- Body of the lift-out dirt basket in a pool robot: at least 3 litres, 1 kg of wet debris.
- Datum, mm: basket centre in plan, x rearward; z above the pool floor.
- Filter panels, fitted from inside: two 175.8x131.8 facing x, two 87.8x131.8 facing y, centres z 128. Their flanges are 2.5 wider all round. At 0.1 bar a long one pushes outward with 232 N.
- Bottom door: top face z 40, with a rim up to z 43.5 round the frame's front and ends, none at the rear; 4 mm hinge pins at x 62, z 42, |y| 90-94; spring catch at the front, z 59, up to 14 wide.
- Bail: 4 mm pins at x ±59, z 214; 50 N when lifted full of water.
- Hull channels: 3.4 wide, at x ±50, closed at |y| 109.1, top z 62.
- Sponge seal above: underside z 219.5.
- Hatch: 144x234.
- Chlorinated water. Yearly need: 40,000.

A box of 118 x 208 mm at the top, narrowing by 1° a side down to z 40, gives the volume and leaves the mould easily. PP is cheap, tough and safe in chlorine. The core forms the inside down to a ledge near the bottom, and the mould's lower half forms the rest; four slides form the walls with their windows, guide ribs and pin eyes.

The walls are 2.5 mm. The panels rest on them from inside, so the flow seats them. A flange 8 mm wide runs round the basket at z 206 and stiffens the upper edge. Even so, a fully clogged long panel puts about 21 MPa into that edge and bows it by several millimetres. This edge is weak and needs a test.

The lower edge takes the other half of the panel's load, 116 N. Under the long windows it is a strip 22 mm high and 2.5 mm thick, without a flange. At the rear, where the door has no rim to hold it, the strip alone would bear about 65 MPa; PP yields at about 30. So the frame has a ledge inside, 12 mm wide and 2.5 mm thick, all round from z 56.5 to 59, just under the panels' flanges. It lowers the stress to about 11 MPa. Below the ledge the draft is reversed, for the mould's lower half, and the wall grows from 2.5 mm at its foot to 3.1 mm under the ledge. The ledge leaves an opening of 83 x 173 mm above the door; dirt that stays on it must be rinsed off.

The rim ends at z 220.5 and sinks 1 mm into the sponge. Four guide ribs, 2.6 mm thick, run down the short walls, with lower ends sloped to find the channels. They reach |y| 108.5 (`guide_y`), 0.6 mm short of the channels' closed sides: a PP moulding 217 mm long varies by about ±0.5 mm, and with a gap of only 0.1 mm some baskets would jam. Lugs at the rear carry the door's pins, and a small ledge in front holds its catch.

The model, in build123d:

```python
"""Basket frame."""

import math
from build123d import *

SIDES = (-1, 1)
wall = 2.5
draft = 1.0
fine_draft = 0.6
intake_x = 68.0
basket_l, basket_w, basket_z, flange_z, basket_top = 118.0, 208.0, 40.0, 206.0, 220.5
window_z = 128.0
window_h = 132.0
long_window = 176.0
short_window = 88.0
bail_z = 214.0
door_x = 130.0
door_z = 42.0
lug_y = 94.0
catch_top = 59.0
pin_d = 4.0
guide_x = 50.0
guide_y = 108.5  # the channels close at 109.1; the gap takes up what the moulding varies
guide_z = 46.0
ledge_z = 59.0  # the ledge's top, just under the panels' flanges
ledge_w = 12.0


def tan(degrees):
    return math.tan(math.radians(degrees))


def level(z, way=1):
    """A level plane that looks up, or down with its y turned round."""
    return Plane((0, 0, z), (1, 0, 0), (0, 0, way))


def left(y):
    """An upright plane so far out on the left side, looking outward: its x and y are the robot's x and z."""
    return Plane.XZ.offset(y)


def both(*shapes):
    """Features of the left side, with their twins on the right."""
    return [twin for shape in shapes for twin in (shape, shape.mirror(Plane.XZ))]


def cut(*shapes):
    add(list(shapes), mode=Mode.SUBTRACT)


def rect(x0, x1, y0, y1, r=0):
    return [(x0, y0, r), (x1, y0, r), (x1, y1, r), (x0, y1, r)]


def centred(x, y, length, width, r=0):
    return rect(x - length / 2, x + length / 2, y - width / 2, y + width / 2, r)


def outline(corners, inset=0.0):
    """A closed outline through corners (x, y, radius), counter-clockwise, set in by inset."""
    points, bends = [Vector(c[0], c[1]) for c in corners], []
    for k, p in enumerate(points):
        a, b = (p - points[k - 1]).normalized(), (points[(k + 1) % len(points)] - p).normalized()
        turn = math.atan2(a.cross(b).Z, a.dot(b))
        middle = Vector(-a.Y - b.Y, a.X + b.X).normalized()
        p, r = p + middle * (inset / math.cos(turn / 2)), corners[k][2] if len(corners[k]) > 2 else 0
        r = r and max(r - math.copysign(1, turn) * inset, 0.3)
        reach = r * abs(math.tan(turn / 2))
        bends.append((p - a * reach, r and p + middle * math.copysign(r / math.cos(turn / 2) - r, turn), p + b * reach))
    edges = []
    for (start, crown, end), following in zip(bends, bends[1:] + bends[:1]):
        edges += [Edge.make_three_point_arc(start, crown, end)] if isinstance(crown, Vector) else []
        edges.append(Edge.make_line(end, following[0]))
    return Wire(edges)


def stack(*wires):
    """A ruled loft through outlines."""
    return Solid.make_loft(list(wires), ruled=True)


def slab(plane, corners, height, angle=draft, inset=0.0):
    """An extrusion from the plane that narrows by its draft angle (or widens, if that is negative)."""
    if not angle:
        return Solid.extrude(Face(plane * outline(corners, inset)), plane.z_dir * height)
    return stack(plane * outline(corners, inset), plane.offset(height) * outline(corners, inset + abs(height) * tan(angle)))


def peg(plane, at, d, height, angle=fine_draft):
    """A round boss or hole of diameter d at the plane, narrowing by its draft angle."""
    base = Plane(plane.from_local_coords((at[0], at[1], 0)), plane.x_dir, plane.z_dir * math.copysign(1, height))
    return Solid.make_cone(d / 2, d / 2 - abs(height) * tan(angle), abs(height), base) if angle else Solid.make_cylinder(d / 2, abs(height), base)


def beyond(plane, way=1):
    """All that lies on one side of a plane."""
    return slab(plane, centred(0, 0, 900, 900), 400 * way, 0)


def around(shape, count, start=0.0):
    """A polar pattern about z."""
    return [Rot(0, 0, start + 360 * k / count) * shape for k in range(count)]


def basket_wall(z, size):
    """How far the basket's outer face lies from its centre at that height."""
    return size / 2 - (basket_top - z) * tan(draft)


def basket_body(inset):
    return slab(level(basket_top + inset), centred(0, 0, basket_l, basket_w, 5), basket_z - basket_top - 2 * inset, draft, inset - inset * tan(draft))


def basket_room():
    """The inside: above the ledge, within it, and below it, where the mould's lower half forms it and the draft is reversed."""
    plan = lambda z, inset, r: centred(0, 0, 2 * (basket_wall(z, basket_l) - inset), 2 * (basket_wall(z, basket_w) - inset), r)
    return [basket_body(wall) - beyond(level(ledge_z), -1),
            slab(level(ledge_z + 1), plan(ledge_z, wall + ledge_w, 8), -wall - 2),
            slab(level(basket_z - 1), plan(basket_z, wall, 2), ledge_z - wall - basket_z + 1)]


def window_plane(angle):
    """The outer face of one wall at its window's centre, looking inward."""
    size = basket_w if angle % 180 else basket_l
    return Rot(0, 0, angle) * Plane((basket_wall(window_z, size), 0, window_z), (0, -1, 0), (-1, 0, tan(draft))).location


windows = [(long_window, window_plane(a)) for a in (0, 180)] + [(short_window, window_plane(a)) for a in (90, 270)]
door_pin = (door_x - intake_x, door_z)


def basket_holes():
    """Along x for the bail's pins, along y for the door's."""
    return peg(Plane.YZ.offset(basket_l / 2 - 4), (0, bail_z), pin_d, 8, 0), peg(left(lug_y - 5), door_pin, pin_d, 7, 0)


with BuildPart() as frame:
    add([basket_body(0) - beyond(level(flange_z + 1)), slab(level(flange_z), centred(0, 0, 2 * basket_wall(flange_z, basket_l), 2 * basket_wall(flange_z, basket_w), 5), basket_top - flange_z, fine_draft)])
    rim = centred(0, 0, basket_l + 16, basket_w + 16, 8)
    add(stack(level(flange_z - 0.4) * outline(rim, 9), level(flange_z) * outline(rim), level(flange_z + wall) * outline(rim, 0.05)))
    front = -basket_wall(catch_top, basket_l)
    add([*both(slab(left(lug_y - 4), rect(door_pin[0] - 7.5, door_pin[0] + 4.5, door_z - 4, door_z + 8, 3.5), 4, fine_draft) - slab(left(120), rect(0, door_pin[0] - 4.6, 0, basket_z), -60, 0)),
         *[peg(Plane.YZ.offset(s * (basket_l / 2 - 1)), (0, bail_z), 8, s * 2, 0) for s in SIDES],
         *both(*[slab(left(basket_w / 2 - 4), centred(s * guide_x, (guide_z + flange_z + 1) / 2, 2.6, flange_z + 1 - guide_z), guide_y - basket_w / 2 + 4, fine_draft) for s in SIDES]),
         slab(left(6), [(front + 1, catch_top - 4), (front + 1, catch_top), (front - 1.4, catch_top), (front - 1.4, catch_top - 1)], -12, 0)])
    # The guide ribs' lower ends slope in, to find their channels
    slope = [(-guide_y - 1, guide_z - 1), (5.6 - guide_y, guide_z - 1), (-guide_y - 1, guide_z + 9)]
    cut(*both(*[slab(Plane.YZ.offset(s * guide_x - 1.6), slope, 3.2, 0) for s in SIDES]))
    bail_hole, door_hole = basket_holes()
    cut(*basket_room(), *[slab(Plane(place * Pos(0, 0, wall / 2) * Rot(draft, 0, 0)).offset(-wall), centred(0, 0, width, window_h, 4), 2 * wall, 0) for width, place in windows], *around(bail_hole, 2), *both(door_hole))

result = frame.part
```
